To save length in a vacuum valve, the bellows starts behind the bonnet, inside a tube that is part of the vacuum wall. Distances run back from the bonnet's vacuum-side face. The bonnet is 13.2 mm thick there with a 25 mm hole; behind it an aluminium neck, also with a 25 mm hole, must be centred by the tube. At 31.2 mm a collar closes the end, with a 24 mm rim and a 21.95 mm spigot 0.5 mm long. The bellows inside is 20 mm across, moves lengthwise and can wander 0.3 mm sideways; it must never touch. Vacuum is inside and air outside, both end joints are welded leak-tight, and no crevice may face the vacuum. The valve maker needs 1,000 a year.

The wall only has to hold 1 bar, so the sizes follow from clearance and welding. I turn the tube from 316L, the steel for welded vacuum parts.

The bore is 22 mm. That gives the bellows 1 mm a side, and still 0.7 mm when it wanders, and it fits the collar's spigot. The outside is 24.95 mm, a sliding fit in the bonnet and in the neck, which it centres.

Over the last 5 mm the outside drops to 24 mm. The wall there is 1 mm, thin enough to weld right through to the collar, and flush with its rim. A short taper between the two diameters leads the neck on.

The front end is flush with the bonnet's vacuum face, so the weld lies on that side and closes the gap between tube and hole. The mouth is eased by 0.4 mm over 1 mm, so that a bellows fold does not catch on an edge.

The model, in build123d:

```python
"""Bellows tube. Welded to the bonnet on the vacuum side, and through its wall to the collar; it also centres the neck.

z = 0 is the end at the collar; the bonnet's vacuum-side face is at z = 31.2.
"""

from build123d import *

RIM_BREAK = 0.4
BONNET_X = -250
BONNET_T = 13.5
LAND_H = 0.3
RUN = 0.05
BELLOWS_X = BONNET_X - 16
TUBE_D = 25
TUBE_BORE = 22
COLLAR_D = 24
COLLAR_SEAT = 2
TUBE_X = BELLOWS_X - COLLAR_SEAT
TUBE_L = BONNET_X + BONNET_T - LAND_H - TUBE_X
TUBE = [(COLLAR_D / 2, 0), (COLLAR_D / 2, 5), ((TUBE_D - RUN) / 2, 6), ((TUBE_D - RUN) / 2, TUBE_L)]
TUBE_MOUTH = [(TUBE_BORE / 2 + RIM_BREAK, TUBE_L), (TUBE_BORE / 2, TUBE_L - 1)]


def turned(*outline, grooves=()):
    """A half section, less its grooves, revolved about z."""
    with BuildPart() as p:
        with BuildSketch(Plane.XZ):
            with BuildLine():
                Polyline(*outline, close=True)
            make_face()
            for z, width, root in grooves:
                with Locations((root / 2, z)):
                    Rectangle(root, width, align=(Align.MIN, Align.CENTER), mode=Mode.SUBTRACT)
        revolve(axis=Axis.Z)
    return p.part


result = turned((TUBE_BORE / 2, 0), *TUBE, *TUBE_MOUTH)
```
